- Insulates the rear half of a stepper's ten coils from the iron and carries their connections. 4,000 a year.
- Datum: the stack's rear face. The stack is 32 mm long; another part lines the front half.
- Poles: ten, 36° apart, one at the top; each 4 mm wide between flats 19.2 and 24.5 mm from the axis. Slots open to the bore.
- Coils: 50 turns of 0.47 mm wire, laid by a needle that needs 1 mm between coils.
- Ten 1 mm pins, 10 mm long, take the wire ends and enter a circuit board: nine stand 25 mm out behind the poles, the tenth 26 mm out, 16° to the left of the top, seen from the rear.
- The board is 1.6 mm thick. Its underside lies at 10 mm and needs support.
- A cable with five leads enters at the top, 5.7 mm up.
- Room: from 18.5 mm off the axis to the bracket's four flat walls, 27 mm out. Windings may reach 130 °C.

One moulding can be slot liner, winding bobbin and terminal block. I use flame-retardant PA6, thin enough to leave the slot to copper and tough enough for pushing in. An ordinary grade turns brittle in long service at 130 °C, so this one must be heat-stabilised and rated for that.

The liners are 0.75 mm thick and 15.9 mm long, just short of mid-stack. They lean 0.5° so that they leave the mould. Lips behind the pole shoes keep wire off the iron, and their edges lean 3°, so the two mould halves shut on each other there without slides.

On the stack's face, guards 5 mm high hold the coil ends in from both sides. The outer guard is notched at the top, 8 mm wide and down to 3.5 mm, to let the leads pass under the board.

Ten bosses, 2.4 mm across and 6 mm high, grip the pins over 3.5 mm in holes 0.04 mm tight. The pins then end at 12.5 mm, clear through the board for soldering. Four posts 10 mm high carry the board, so the pins don't have to.

The model, in CadQuery:

```python
"""Rear insulator. With bosses for the pins on which the winder wraps the coil ends, and posts for the board."""

import math
import cadquery as cq

CORE_DRAFT = 2
POLE_COUNT = 10
POLE_W = 4
POLES = [90 + 360 / POLE_COUNT * k for k in range(POLE_COUNT)]
SHOE_BACK, YOKE = 19.2, 24.5  # flats that bound a coil, from the axis
LINER_T, LINER_PLAY, LINER_L, LINER_DRAFT = 0.75, 0.03, 15.9, 0.5
LIP_Y, LIP_TAPER = 5.6, 3  # half width of the lip behind a shoe, at the plate, and the lean of its edge
GUARD_H, GUARD_OVER = 5, 0.1
GATE_PAD_X, GATE_PAD = -26, 2  # where the runner is cut off
LEAD_NOTCH_W, LEAD_NOTCH_FLOOR = 8, 3.5  # in the rear guard, under the cable
POSTS, POST_CIRCLE, POST_D = (36, 144, 216, 324), 52.6, 2.4  # the board lies on them
TERMINAL_R, TERMINAL_ASIDE = 25, 16  # a pin behind each pole; the top one stands so many degrees beside the cable
TERMINAL_D = 1
TERMINAL_DEEP = 3.5
TERMINAL_TIGHT = 0.04
TERMINAL_BOSS_D, TERMINAL_BOSS_H = 2.4, 6
TERMINALS = [(TERMINAL_R / math.cos(math.radians(TERMINAL_ASIDE)), POLES[0] + TERMINAL_ASIDE), *((TERMINAL_R, a) for a in POLES[1:])]
BOARD_H = 10


def polar(radius, angle):
    return radius * math.cos(math.radians(angle)), radius * math.sin(math.radians(angle))


def spun(point, angle):
    c, s = polar(1, angle)
    return point[0] * c - point[1] * s, point[0] * s + point[1] * c


def slope(angle):
    return math.tan(math.radians(angle))


def shrunk(points, distance):
    """The counterclockwise outline with its sides moved in by that distance, its corners kept sharp."""
    normals = []
    for (x0, y0), (x1, y1) in zip(points, points[1:] + points[:1]):
        length = math.hypot(x1 - x0, y1 - y0)
        normals.append(((y0 - y1) / length, (x1 - x0) / length))
    corners = []
    for i, (x, y) in enumerate(points):
        (ax, ay), (bx, by) = normals[i - 1], normals[i]
        k = distance / (1 + ax * bx + ay * by)
        corners.append((x + k * (ax + bx), y + k * (ay + by)))
    return corners


def drafted(points, z_from, z_to, angle):
    """The outline drawn from one height to another, its sides leaning in by that angle."""
    start = [(x, y, z_from) for x, y in points]
    end = [(x, y, z_to) for x, y in shrunk(points, abs(z_to - z_from) * slope(angle))]
    sides = [[start[i - 1], start[i], end[i], end[i - 1]] for i in range(len(points))]
    faces = [cq.Face.makeFromWires(cq.Wire.makePolygon([cq.Vector(*p) for p in loop], close=True)) for loop in (start, end, *sides)]
    return cq.Workplane(obj=cq.Solid.makeSolid(cq.Shell.makeShell(faces)))


def at_poles(body):
    """The body once for each pole."""
    return cq.Workplane().newObject([body.rotate((0, 0, 0), (0, 0, 1), a).val() for a in POLES])


def widened(diameter, depth, angle):
    return diameter + 2 * depth * slope(angle)


def lined_slot(inset, mouth):
    """The slot after the pole on +x, inset from the iron; mouth: the corners at the slot's opening."""
    side = [*mouth, (SHOE_BACK + inset, POLE_W / 2 + inset), (YOKE - inset, POLE_W / 2 + inset)]
    corner = polar((YOKE - inset) / math.cos(math.pi / POLE_COUNT), 180 / POLE_COUNT)
    return [*side, corner, *(spun((x, -y), 360 / POLE_COUNT) for x, y in reversed(side))]


def ten_sided(apothem):
    return [polar(apothem / math.cos(math.pi / POLE_COUNT), a + 180 / POLE_COUNT) for a in POLES]


WINDOW_INSET = LINER_PLAY + LINER_T - GUARD_H * slope(LINER_DRAFT)  # at the top of the guards


def coil_windows():
    """What the coils' sides take up, from the top of the guards to the liners' ends."""
    lip = LIP_Y - GUARD_H * slope(LINER_DRAFT)
    window = lined_slot(WINDOW_INSET, [(SHOE_BACK - 1, lip), (SHOE_BACK + WINDOW_INSET, lip)])
    return at_poles(drafted(window, GUARD_H, -LINER_L, LINER_DRAFT))


def liner_mouths():
    """The gaps between the lips. They widen toward the liners' ends, so that the mould's halves shut there on leaning faces."""
    side = [(SHOE_BACK - 1, LIP_Y), (SHOE_BACK + 1, LIP_Y)]
    mouth = [*side, *(spun((x, -y), 360 / POLE_COUNT) for x, y in reversed(side))]
    return at_poles(drafted(mouth, 0, -LINER_L, -LIP_TAPER))


def insulator_shell():
    """Its plate lies on the stack at z = 0; the liners reach down into the slots."""
    liner = drafted(lined_slot(LINER_PLAY, [(SHOE_BACK + LINER_PLAY, LIP_Y + 0.3)]), 0, -LINER_L, LINER_DRAFT)
    inner_guard = SHOE_BACK + WINDOW_INSET + (GUARD_H - LINER_T) * slope(LINER_DRAFT)
    # for the coils' ends
    trough = drafted(ten_sided(YOKE - WINDOW_INSET), GUARD_H, LINER_T, LINER_DRAFT).cut(
        drafted(ten_sided(inner_guard), LINER_T, GUARD_H, LINER_DRAFT)
    )
    gate_pad = cq.Workplane(origin=(GATE_PAD_X, 0, 0)).box(LINER_T, GATE_PAD, GATE_PAD, centered=(False, True, False))
    return (
        drafted(ten_sided(YOKE + GUARD_OVER), 0, GUARD_H, LINER_DRAFT)
        .cut(drafted(ten_sided(SHOE_BACK - GUARD_OVER), GUARD_H, 0, LINER_DRAFT))
        .union(at_poles(liner))
        .union(gate_pad)
        .cut(coil_windows())
        .cut(liner_mouths())
        .cut(trough)
    )


def guard_notch(width, floor):
    """A cutter for the outer guard on +x."""
    x0, x1 = YOKE + 0.5 - 2, YOKE + 0.5 + 2
    outline = [(x0, -width / 2), (x1, -width / 2), (x1, width / 2), (x0, width / 2)]
    return drafted(outline, GUARD_H + 1, floor, CORE_DRAFT)


post_places = [polar(POST_CIRCLE / 2, a) for a in POSTS]
terminal_places = [polar(radius, angle) for radius, angle in TERMINALS]

post = cq.Solid.makeCone(POST_D / 2, widened(POST_D, -BOARD_H, LINER_DRAFT) / 2, BOARD_H)
boss = cq.Solid.makeCone(TERMINAL_BOSS_D / 2, widened(TERMINAL_BOSS_D, -TERMINAL_BOSS_H, LINER_DRAFT) / 2, TERMINAL_BOSS_H)
pin_holes = (
    cq.Workplane(origin=(0, 0, TERMINAL_BOSS_H - TERMINAL_DEEP))
    .pushPoints(terminal_places)
    .circle((TERMINAL_D - TERMINAL_TIGHT) / 2)
    .extrude(TERMINAL_DEEP)
)

result = (
    insulator_shell()
    .cut(guard_notch(LEAD_NOTCH_W, LEAD_NOTCH_FLOOR).rotate((0, 0, 0), (0, 0, 1), POLES[0]))
    .union(cq.Workplane().pushPoints(post_places).eachpoint(lambda place: post.moved(place), True))
    .union(cq.Workplane().pushPoints(terminal_places).eachpoint(lambda place: boss.moved(place), True))
    .cut(pin_holes)
)
```
